Where the lift shaft of a sewer crawler leaves its housing, the arm outside leaves a gap. Fill it with something that takes side thrust and keeps grit off the shaft seal.

From the housing's side face: the arm's inner face is 6.5 mm away. The shaft is 12 mm in diameter. A lip seal, 22 mm outside, lies flush in the housing's face; its seat is chamfered to 23 mm. The housing is anodised aluminium, the arm stainless steel.

The arm swings 46° at no more than 10°/s. A push from the side can reach 150 N. Sewage and sand are always present, and nobody will grease it. Two go into each machine, so 240 a year.

Without grease, and with metal on both sides, a plastic that runs dry and hardly swells in water fits best: acetal. At this number the ring is turned and parted from bar.

It is 6.4 mm wide, which leaves 0.1 mm of play in the gap, and its 12.1 mm bore turns freely on the shaft. The outside diameter is 26 mm. After the 0.5 mm chamfer, the face still reaches 1 mm beyond the seat's 23 mm mouth, so it covers the seal and bears on the housing, not on rubber.

That land has an area of π/4 x (25² − 23²) = 75 mm². The 150 N push presses on it with 2 MPa, which is low for acetal.

The model, in CadQuery:

```python
"""Arm collar. Z runs outward along the shaft's axis from the middle of the housing, whose side face lies at Z = 47."""

import cadquery as cq

LEAD_IN = 0.5

TOP_HALF = 47
ARM_X = 53.5
LIFT_SHAFT_D = 12
COLLAR_D = 26
COLLAR_PLAY = 0.1

result = (
    cq.Workplane("XY", origin=(0, 0, TOP_HALF + COLLAR_PLAY))
    .circle(COLLAR_D / 2)
    .extrude(ARM_X - TOP_HALF - COLLAR_PLAY)
    .edges("%CIRCLE")
    .chamfer(LEAD_IN)
    .faces(">Z")
    .workplane()
    .hole(LIFT_SHAFT_D + 0.1)
)
```
